- The sounding part of a water-driven fire alarm on an outside wall.
- Datum: the end face of a central post about 19 mm across, tapped M8. Depths run from there toward the wall.
- A back plate of 194 mm diameter lies at 37 to 44 mm depth.
- A striker turns on a shaft parallel to the post and 60 mm from it. Its hinged hammer can reach 47 mm from the shaft, at 11 to 16 mm depth, and must hit this part from inside.
- The hammer's screw head comes up to 5 mm depth, as far as 89 mm from the post's axis.
- It must ring clearly, and keep rain off the striker.
- 600 a year, outdoors.

The hammer sets the diameter. At its nearest, the inside wall must be a little closer than the 47 mm reach, so I make the inside radius 104 mm, which puts the wall 44 mm from the shaft. The hinged hammer strikes and folds back by the 3 mm difference.

The inside corner has a 10 mm radius. The wall is straight from 10 mm depth, just before the hammer's band begins at 11 mm, so the blow lands square. The flat floor clears the screw head.

At 46 mm deep, the rim passes the back plate by 2 mm and leaves a 7 mm gap round it. Sound gets out, while the plate and striker stay covered.

An open round dish in 2 mm steel suits spinning, which needs only a simple former at this volume. One 9 mm hole takes the M8 bolt. Holding it only at the centre leaves the rim free to ring. Powder coating keeps off rust.

The model, in FreeCAD:

```python
"""Gong shell."""

import FreeCAD as App
import Part
from FreeCAD import Vector

GONG_R = 106
GONG_DEEP = 46
GONG_T = 2
GONG_CORNER = 10
HOLE_D = 9


def rounded_cylinder(radius, height, z, corner):
    body = Part.makeCylinder(radius, height, Vector(0, 0, z))
    bottom_edge = min(body.Edges, key=lambda e: e.CenterOfMass.z)
    return body.makeFillet(corner, [bottom_edge])


outer = rounded_cylinder(GONG_R, GONG_DEEP + GONG_T, -GONG_T, GONG_CORNER + GONG_T)
inner = rounded_cylinder(GONG_R - GONG_T, GONG_DEEP, 0, GONG_CORNER)
hole = Part.makeCylinder(HOLE_D / 2, 3 * GONG_T, Vector(0, 0, -2 * GONG_T))

result = outer.cut(inner).cut(hole)
Part.show(result)
```
